Please design the closure for the open side of a robot's upper-arm link. Behind it lie a circuit board and its plugs, which reach 0.3 mm above the link's rim, and a service fitter takes it off with a hex key.

Take the joint axis as origin, with y along the link. The link's outline is a 53 mm radius about the origin. It draws in to 47.5 mm either side at y = 75, and ends square at y = 119, 48.5 mm either side, with 8 mm corners. The flanks are hollow arcs that meet smoothly at y = 75: of 461.1 mm radius toward the axis, where they run smoothly into the 53 mm round, and of 968.5 mm toward the square end. Its flat rim is 3 mm wide, and the opening's corners have a 5.5 mm radius.

M3 threads for 8 mm countersunk screws are at (0, −48), (±46.4, 15) and (±41.7, 112.5), each in a boss of 4.6 mm radius that stands into the opening.

The closure carries only a hand's push. It should keep out dry chips, follow the link's outline, and stand no more than 4 mm above the rim, with no screw head proud. We build 100 a year.

With so little load, this can be a thin plate. It is milled from 6061-T6, outside first, and held on tape because 2.5 mm is too thin to clamp at the edges without bowing.

The plate follows the link's outline, 172 mm long and 106 at the widest, with a 0.8 mm chamfer round the outer edge. The thickness comes from the screws: an M3 countersink that sets the head 0.2 mm under the surface is about 1.9 mm deep, so 2.5 leaves a short cylindrical land below it.

A lip 1.5 mm high and 1.5 wide drops into the opening with 0.15 mm of play. It places the lid before any screw goes in, and gives chips a corner to turn. It follows the bosses, with the same corner radii as the opening.

Inside the lip the plate is recessed by 1 mm. That leaves 0.7 mm over the plugs, on which a flat plate would press. The 1.5 mm left is enough for a hand's push: 100 N on the middle bends it by about 0.6 mm, even with its edges free to tilt. The recess also saves mass on a moving link.

The part in CadQuery (millimetres):

```python
"""Lid of the upper-arm link, with its origin on the joint axis.

The link's length, y in the brief, runs along z here. The lid's outer face is at y = 52, and its lip points toward -y.
Below, this link is the "block".
"""

import math
import cadquery as cq

WALL = 3
LIP, LIP_PLAY = 1.5, 0.15  # locating lip of covers and lids
BOSS = 4.2  # radius round a rim screw, to which the room adds half of what the screw's inset has over it: 4.6 here
SUNK = 0.2  # countersunk heads below the surface
LID_SCREW, CLEARANCE = 3, 3.4
RADIUS, BLOCK_WAIST, BLOCK_END, BACK = 53, (47.5, 75), (48.5, 119), 52
BLOCK_CORNER = 8
LID_THICK, LID_RECESS, LID_EDGE, LID_INSET, LID_SCREW_AT = 2.5, 1, 0.8, 5, 15
RIM_CORNER = 5.5

under = BACK - LID_THICK


def sweeps():
    """Radii of the hollow flanks before and after the waist."""
    (narrow, at), (wide, long) = BLOCK_WAIST, BLOCK_END
    return (at**2 + narrow**2 - RADIUS**2) / (2 * (RADIUS - narrow)), ((long - at) ** 2 + (wide - narrow) ** 2) / (2 * (wide - narrow))


def half_width(y, inset=0):
    narrow, at = BLOCK_WAIST
    sweep = sweeps()[y > at]
    return narrow + sweep - math.sqrt((sweep + inset) ** 2 - (y - at) ** 2)


def paddle(inset=0):
    """Plate of the block's outline: round about the pitch axis, drawn in to a waist, and square at the far end."""
    narrow, at = BLOCK_WAIST
    first = sweeps()[0]
    r, long = RADIUS - inset, BLOCK_END[1] - inset
    x, y = r * (narrow + first) / (RADIUS + first), r * at / (RADIUS + first)

    def on(side, height):
        return side * half_width(height, inset), height

    return (
        cq.Workplane("XZ", origin=(0, under, 0))
        .moveTo(-x, y)
        .threePointArc((0, -r), (x, y))
        .threePointArc(on(1, at / 2), on(1, at))
        .threePointArc(on(1, (at + long) / 2), on(1, long))
        .lineTo(*on(-1, long))
        .threePointArc(on(-1, (at + long) / 2), on(-1, at))
        .threePointArc(on(-1, at / 2), (-x, y))
        .close()
        .extrude(-LID_THICK)
        .edges("|Y").edges(">Z").fillet(BLOCK_CORNER - inset)
    )


def grown(wire, amount):
    return wire.offset2D(amount)[0]


def milled(wire, corner):
    """The outline with all its corners as round as a cutter leaves them."""
    return grown(grown(wire, -corner), corner)


def lid_screw_spots():
    """(x, z): one at the crown, two beside the hub and two in the far corners."""
    far = BLOCK_END[1] - LID_INSET - 1.5
    return [(0, LID_INSET - RADIUS)] + [
        (side * half_width(y, inset), y)
        for y, inset in ((LID_SCREW_AT, LID_INSET), (far, LID_INSET + 1.5))
        for side in (-1, 1)
    ]


spots = lid_screw_spots()

# The room inside the rim, with a boss round each screw
bosses = (
    cq.Workplane("XZ", origin=(0, under, 0))
    .pushPoints(spots)
    .circle(BOSS + (LID_INSET - BOSS) / 2)
    .extrude(-LID_THICK)
)
block_room = paddle(WALL).cut(bosses).faces("<Y").val().outerWire()

lid_lip = grown(milled(block_room, RIM_CORNER), -LIP_PLAY)
inside_lip = milled(grown(lid_lip, -LIP), RIM_CORNER)

lip = cq.Workplane("XZ").add(lid_lip).toPending().extrude(LIP)
recess = (
    cq.Workplane("XZ").add(inside_lip).toPending()
    .extrude(LIP + LID_RECESS)
    .translate((0, LID_RECESS, 0))
)

lid = paddle().faces(">Y").edges().chamfer(LID_EDGE).union(lip).cut(recess)

# Countersunk screws, from the outer face
result = (
    lid.copyWorkplane(cq.Workplane("ZX", origin=(0, BACK, 0)))
    .pushPoints([(z, x) for x, z in spots])
    .cskHole(CLEARANCE, 2.24 * LID_SCREW + 2 * SUNK, 90)
)
```
